The front of the hood's right side needs holding, and the fuel tank is right beside it. Design a small upright, welded on the tank's top, that the hood bolts to. Two per machine, 600 a year.

Heights are from the tank's top.
- The hood's side is 2 mm sheet and stands upright. Its inner face touches the stay.
- An M8 × 12 bolt comes in from outside at 57 mm. Nobody can reach behind to hold a nut.
- Above 79 mm the hood curves inward.
- The hood's side reaches down to 2 mm.
- The tank's top is 2 mm DC01 sheet, 128 mm across.

The hood shakes with the engine: allow 200 N sideways at the bolt. It is lifted off for service several times a year.

Nobody can hold a nut, so the stay must carry the thread. S235 flat of 30 × 8 mm does that: the bolt has 10 mm left behind the sheet, which fills the full 8 mm of thread.

The flat stands with its wide side against the hood, so the sheet is clamped on a broad face. The 30 mm width also gives the weld some length on the tank's thin top.

I saw it to 72 mm. That leaves 15 mm above the bolt's centre and ends 7 mm below the hood's curve, so the sheet can lie flat against it.

At the foot, 200 N × 57 mm gives 11.4 N m, or 36 MPa on 320 mm³. The hole is higher up, where there is almost no bending. It is drilled and tapped in a jig. A second jig holds both stays by their threads, 160 mm apart, while they are welded, so they line up with the hood's holes.

On its own, the tank's top is too weak for this. It takes the same 11.4 N m, about half to each side of the stay: 5.7 N m is 285 MPa on a 30 mm strip of the sheet, and still 143 MPa if it spreads over 60 mm. Shaken like that, the sheet would crack beside the weld and leak fuel. So I ask the tank's designer for a rib under each stay: 110 mm of the same flat, on edge across the tank, welded to the underside of the top before the tank is closed. No stay goes on a tank without it. On its 1200 mm³ the whole moment is under 10 MPa. It stops 7 mm short of both walls, so air can pass. There its ends load the sheet with 104 N, which makes 0.7 N m, or 50 MPa on a 22 mm strip.

A fillet weld on the foot's outer side would foul the hood's edge, 2 mm above the tank. So that edge of the foot has a 3 mm chamfer, and the weld is laid in it and ground flush. The inner side has room for a plain fillet.

CAD program (CadQuery, mm):

```python
"""Hood stay."""

import cadquery as cq

TANK_Z = (386, 645)
HOOD_SIDE_Z = 702
FOOT_CHAMFER = 3  # on the hood's side; the weld fills it and is ground flush
WIDTH, HEIGHT, LENGTH = 8, 30, 72  # a sawn length, along z from 0; stands on the fuel tank, over a rib
TAP = 8

piece = cq.Workplane("XY").rect(WIDTH, HEIGHT).extrude(LENGTH)
tapped = (
    cq.Workplane("YZ", origin=(-WIDTH / 2, 0, HOOD_SIDE_Z - TANK_Z[1]))
    .circle(TAP / 2)
    .extrude(WIDTH)
)
piece = piece.cut(tapped)

result = piece.edges("|Y and >X and <Z").chamfer(FOOT_CHAMFER)
```
